- Mounts a pusher motor in the tail of a nylon-bodied drone, and keeps its heat off the nylon.
- Datum: the body's flat rear face, z 0; z runs aft along the shaft.
- Body socket: 44.4 mm bore, 13.5 mm deep. Two M2.5 screws enter radially, top and bottom, at z -10; their ends reach 19 mm from the axis.
- Motor: 39 mm across, base at z -6.5. Four M3 threads in its base, in pairs 16 and 19 mm apart, crossed at 90°. A 6 mm magnet on the shaft's front end must stay visible to a sensor ahead.
- A three-wire plug, 12 x 5.2 mm, must pass forward with the motor's leads.
- Cooling air arrives from the body and leaves through the motor.
- Thrust 7.5 N, forward; peak torque 0.22 N·m; about 35 W of heat.
- 60 a year; dusty air.

Aluminium spreads the motor's heat and stays true where warm nylon would creep. The part is round, so it is turned from bar; only the floor's openings and the radial threads need milling.

A 56 mm ring bears on the body's rear face. Thrust pushes it home, so the two screws only keep it in place and resist torque: 0.22 N·m at 22 mm is 10 N, or 5 N each. Ahead of the floor the wall thickens to 3.25 mm, which gives those screws 3 mm of thread.

Round the motor the cup is bored 42 mm, with a 1 mm wall, and leaves 1.5 mm of air round the spinning can. The floor is 1.5 mm thick. It has a 9 mm centre hole for the magnet, three 8 mm vents and a slot of 14.5 x 8 mm, through which the plug passes. Anodising protects the surface.

The model, in CadQuery:

```python
"""Motor cup. The ring that bears on the body, and the cup through it in which the motor stands."""

import math
import cadquery as cq

RING_D, RING_DEPTH, RING_R, CUP_D, CUP_BORE, CUP_MOUTH = 56, 2.5, 1.5, 44, 42, 9
CUP_BACK, CUP_FLOOR, CUP_RIM = -12.5, (-8, -6.5), 37.5
CUP_SCREW_Y = 10
CUP_THREAD = 2.5
LEAD_IN, BREAK = 0.5, 0.3  # chamfers
MOTOR_HOLES = [(8, 45), (9.5, 135), (8, 225), (9.5, 315)]  # radius and angle: the 16 x 19 motor base, M3
CUP_VENTS, CUP_SLOT = [(14.5, 90 * k) for k in (1, 2, 3)], (14.2, 14.5)  # the motor's plug passes the slot: radius and length
MOTOR_HOLE_D, CUP_VENT_D, CUP_CENTRE_D = 3.4, 8, 9


def polar(radius, angle):
    return radius * math.cos(math.radians(angle)), radius * math.sin(math.radians(angle))


def turned(*profile):
    """A body of revolution about z through (radius, z)."""
    return cq.Workplane("XZ").polyline(profile).close().revolve(360, (0, 0), (0, 1))


r, bore, (floor_back, floor) = CUP_D / 2, CUP_BORE / 2, CUP_FLOOR
cup = turned((CUP_CENTRE_D / 2, floor_back), (CUP_RIM / 2, floor_back), (CUP_RIM / 2, CUP_BACK), (r - LEAD_IN, CUP_BACK), (r, CUP_BACK + LEAD_IN), (r, 0),
             (RING_D / 2, 0), (RING_D / 2, RING_DEPTH), (r, RING_DEPTH), (r, CUP_MOUTH - BREAK), (r - BREAK, CUP_MOUTH),
             (bore, CUP_MOUTH), (bore, floor), (CUP_CENTRE_D / 2, floor))
cup = cup.edges("%CIRCLE").edges(cq.selectors.RadiusNthSelector(-1)).edges(">Z").fillet(RING_R)

floor_holes = (
    cq.Workplane("XY", origin=(0, 0, floor))
    .pushPoints([polar(*hole) for hole in MOTOR_HOLES]).circle(MOTOR_HOLE_D / 2)
    .pushPoints([polar(*hole) for hole in CUP_VENTS]).circle(CUP_VENT_D / 2)
    .pushPoints([(CUP_SLOT[0], 0)]).slot2D(CUP_SLOT[1], CUP_VENT_D, 90)
    .extrude(floor_back - floor)
)
screw_holes = cq.Workplane("XZ", origin=(0, 0, -CUP_SCREW_Y)).circle(CUP_THREAD / 2).extrude(RING_D / 2, both=True)

result = cup.cut(floor_holes).cut(screw_holes)
```
